Needed: the small spring that pulls a click into its ratchet inside a toy's clockwork. It rides on the wheel that carries the click.

Datum: the wheel's axis and its upper face, with x through the click's pivot at (9.1, 0).
- The wheel is 0.6 mm thick and has a 0.8 mm hole at (-6.6, 5.9) for the fixed end.
- The click's top is 0.9 mm above the face. Its 0.8 mm hole is at (8.0, -3.3), over a 2.6 mm window in the wheel. Each ratchet tooth moves that hole up to 0.7 mm outward.
- The ratchet reaches 6.5 mm from the axis and 1.7 mm high. The pivot's head is 4 mm across and 1.8 mm high.
- A fixed cover lies 2.2 mm above the face. Another wheel turns 2.1 mm behind this one's back, and the spring must never reach it.

There is light oil. Yearly need: 100,000.

The two holes lie almost opposite each other, with the ratchet between them. A half ring of 0.4 mm spring wire, bent to a radius of 7.9 mm, goes round the ratchet on the side away from the pivot's head and draws the click inward.

The line between its legs runs c = 1.4 mm beyond the half ring's centre. Its stiffness is therefore EI/(R(πR²/2 + 4Rc + πc²)) = 0.22 N/mm, so a passing tooth adds at most about 0.15 N and 230 MPa.

A radius of 8.4 mm would leave the spring slack while the click rests in a tooth: its free ends would be just as far apart as the holes hold them. At 7.9 mm they stand 1 mm nearer together. The spring therefore pulls with 0.22 N at rest, and a passing tooth brings it to about 0.37 N and 550 MPa, which hard spring wire bears easily. Even then the bow stays over 0.5 mm clear of the ratchet.

The bow's top is 1.9 mm above the wheel, 0.3 mm under the cover. Both legs go right through the wheel and end 0.9 mm behind it. The cover therefore stops the spring long before a leg can leave its hole.

It must not slide the other way either, toward the wheel behind. The fixed end therefore comes down at 45 degrees before it turns into its hole, and this slope seats on the hole's edge. The leg tips stay 1.2 mm from the other wheel.

The model, in build123d:

```python
"""Click spring. A half ring that draws the click toward the wheel's axis; its legs point along -z.

The origin is on that axis, level with the middle of the bow's wire, 1.7 mm above the wheel's upper face.
Seen from above, x is turned 28 degrees clockwise from the click's pivot.
"""

import math
from build123d import *

CLICK_WIRE = 0.4
CLICK_BOW = 7.9  # as bent, free: the holes hold its ends 1 mm further apart
CLICK_BEND = 0.8
CLICK_LEG = 2.4
CLICK_SLOPE, CLICK_RAMP = 45, 1.8  # the fixed end slopes down and seats on the click's wheel, which keeps its leg out of the wheel behind


def polar(radius, angle):
    return Vector(radius * math.cos(math.radians(angle)), radius * math.sin(math.radians(angle)))


def trail(steps, heading=0, side=0):
    """The edges of a run of straights and (angle, radius) bends from the origin, or of a line beside it."""
    at, edges = Vector(), []
    for step in steps:
        start = at + polar(side, heading + 90)
        if isinstance(step, tuple):
            angle, radius = step[0], math.copysign(step[1], step[0])
            centre = at + polar(radius, heading + 90)
            edges.append(Edge.make_three_point_arc(start, *(centre + polar(radius - side, heading - 90 + angle * f) for f in (0.5, 1))))
            heading += angle
            at = centre + polar(radius, heading - 90)
        else:
            edges.append(Edge.make_line(start, start + polar(step, heading)))
            at += polar(step, heading)
    return edges


CLICK_ENDS = {  # from the bow down into the click (1) and into the wheel that carries it (-1)
    1: [(-90, CLICK_BEND), CLICK_LEG],
    -1: [(-CLICK_SLOPE, CLICK_BEND), CLICK_RAMP, (CLICK_SLOPE - 90, CLICK_BEND), CLICK_LEG - polar(CLICK_RAMP, CLICK_SLOPE).Y],
}

down = [[Plane((way * CLICK_BOW, 0, 0), x_dir=(0, 1, 0), z_dir=(1, 0, 0)).location * e for e in trail(steps)] for way, steps in CLICK_ENDS.items()]
path = Wire([*down[0], Edge.make_three_point_arc((CLICK_BOW, 0), (0, -CLICK_BOW), (-CLICK_BOW, 0)), *down[1]])
with BuildPart() as spring:
    with BuildSketch(Plane(path @ 0, z_dir=path % 0)):
        Circle(CLICK_WIRE / 2)
    sweep(path=path)

result = spring.part
```
